Inside a vacuum deposition chamber, at 0.01 to 0.1 mbar, precursor vapour has to be spread evenly over a 100 mm wafer from rings stacked 24, 34 and 44 mm above it, one for each gas group, and a single design must serve all three heights. Each is fed by a tee for 6 mm tube, centred 60.9 mm from the wafer's axis, whose two weld ends point sideways and stop 10.5 mm from its middle. A showerhead above sends nitrogen down within 50 mm radius, which must stay open, and the feed tubes pass at 94 mm; the rings run uncooled at roughly 400 °C by estimate, carry as little as 2 sccm of gas, meet metal-organic vapours, need regular cleaning, and number 30 a year.

I bend each ring from 6 × 0.8 mm tube of 316L, which welds straight to the tee, stands the heat and can be electropolished. The 10 mm spacing leaves 4 mm between tubes.

The ring's centre line has a radius of 61 mm, so its inside stays 8 mm clear of the nitrogen's path. Near the tee both ends leave the circle and turn through a 13 mm bend to meet the weld ends squarely; a plain circle would arrive about 10° askew.

Twelve 0.4 mm jets point inward and 30° down. From the three heights their axes meet the wafer's level 19 mm short of the centre, 2 mm short of it and 15 mm past it, all on the wafer. The jets sit 28° apart and start 26° from the tee, just beyond the bent ends.

The jets are this small to keep the pressure even along the ring. Six 1 mm jets on each side would have 4.7 mm² against the tube's 15.2, but that isn't enough. At the lowest flows the gas is so thin that the 30 mm of tube between two jets would pass only about seven times what one such jet does, and the jets next to the tee would give up to four times as much as the farthest. With 0.4 mm jets the tube passes over sixty times what a jet does, and the difference falls to a quarter at most. Jets so fine clog sooner, so at each cleaning a 0.3 mm wire goes through all twelve.

The part in OpenSCAD (millimetres):

```openscad
// Gas ring. Closed by a weld tee; twelve jets aim in and down at the wafer

$fn = 96;

RING_R = 61;
RING_STRAIGHT = 10;
LINE_D = 6;
LINE_WALL = 0.8;
LINE_BEND = 13;
LEG = 10.5;

RING_TEE_R = LINE_BEND + sqrt(pow(RING_R - LINE_BEND, 2) + pow(RING_STRAIGHT, 2) - pow(LEG, 2));
RING_END = atan2(RING_STRAIGHT, RING_R - LINE_BEND) + atan2(LEG, RING_TEE_R - LINE_BEND);
JET_D = 0.4;  // small against the bore, so that thin gas reaches the farthest jets too
JETS = [26 : 28 : 359];

eps = 0.01;

module arc(r, d, angle, facets = $fn) {
    rotate_extrude(angle = angle, $fn = facets)
        translate([r, 0])
            circle(d = d, $fn = 96);
}

// Rod along the ring, its two straights and the bends into the tee
module line(d) {
    rotate([0, 0, RING_END])
        arc(RING_R, d, 360 - 2 * RING_END, 288);
    for (side = [0, 1])
        mirror([0, side, 0]) {
            rotate([0, 0, RING_END])
                translate([RING_R, eps, 0])
                    rotate([90, 0, 0])
                        cylinder(d = d, h = RING_STRAIGHT + 2 * eps);
            translate([RING_TEE_R - LINE_BEND, LEG, 0])
                arc(LINE_BEND, d, RING_END);
        }
}

module bore() {
    d = LINE_D - 2 * LINE_WALL;
    line(d);
    // Open the ends at the tee
    for (side = [-1, 1])
        translate([RING_TEE_R, side * LEG, 0])
            rotate([90, 0, 0])
                cylinder(d = d, h = 2 * eps, center = true);
}

difference() {
    line(LINE_D);
    bore();
    for (a = JETS)
        rotate([0, 0, a])
            translate([RING_R, 0, 0])
                rotate([0, -120, 0])
                    translate([0, 0, LINE_D / 4])
                        cylinder(d = JET_D, h = LINE_D / 2);
}
```
